One nozzle a year is needed for a satellite's warm-gas thruster. It expands R-134a vapour into vacuum and holds the parts that heat it.

Datum: centre of the exit plane, z upstream.
- Thrust of at least 0.5 N at 8.3 bar.
- A ring heater, 7.1 mm bore, 10 mm outside and 6 long, slips on from upstream and needs a shoulder. It runs at 270 °C.
- A porous plug, 5.04 mm across and 4 long, is pressed in from upstream to heat the gas.
- At z = 11.5 a stainless seat is welded on. Its pilot is 4.96 mm across and 0.7 long, its rim 7 mm.
- The seat has two flats, 10 mm apart, farther upstream. A fork key must reach them past the nozzle and heater, with the nozzle's own outline showing where they are.
- From z = 4.5 up, the surrounding bore is 12.5 mm.

At 8.3 bar a 0.7 mm throat passes enough gas: 0.83 x 0.385 mm² x a thrust coefficient of about 1.8 gives 0.57 N. A 5 mm exit makes the area ratio 51, and a 60° cone fits that into 3.7 mm of length.

The metal must weld to the seat and live at 270 °C, so it is stainless steel 316. The stem is turned, 7 mm outside, and reamed to 5 mm for a press fit on the plug. Its 1 mm wall passes the heat inward and sees only about 2 MPa from the gas. The bore ends in a drill-point cone at the throat, which is 0.5 mm long.

The head is milled 10 mm square and 2.5 thick. It gives the heater its shoulder, and its sides line up with the seat's flats, so the fork key slides past. It lies wholly below the 12.5 mm bore, where its corners would not fit.

The model, in build123d:

```python
"""Nozzle."""

import math
from build123d import *

EDGE = 0.3  # lead-in chamfer
NOZZLE_W = 10
NOZZLE_T = 2.5
STEM_D = 7
STEM_L = 9
FEED_D = 5
THROAT_D, THROAT_L, EXIT_D, EXIT_ANGLE = 0.7, 0.5, 5, 60
ABOVE = (Align.CENTER, Align.CENTER, Align.MIN)
CONE_L = (EXIT_D - THROAT_D) / 2 / math.tan(math.radians(EXIT_ANGLE / 2))
INLET_L = (FEED_D - THROAT_D) / 2 / math.tan(math.radians(59))

with BuildPart() as nozzle:
    Box(NOZZLE_W, NOZZLE_W, NOZZLE_T, align=ABOVE)
    Cylinder(STEM_D / 2, NOZZLE_T + STEM_L, align=ABOVE)
    chamfer(nozzle.edges().group_by(Axis.Z)[-1], EDGE)
    with BuildSketch(Plane.XZ):
        Polygon((0, 0), (EXIT_D / 2, 0), (THROAT_D / 2, CONE_L), (THROAT_D / 2, CONE_L + THROAT_L), (FEED_D / 2, CONE_L + THROAT_L + INLET_L),
                (FEED_D / 2, NOZZLE_T + STEM_L), (0, NOZZLE_T + STEM_L), align=None)
    revolve(axis=Axis.Z, mode=Mode.SUBTRACT)

result = nozzle.part
```
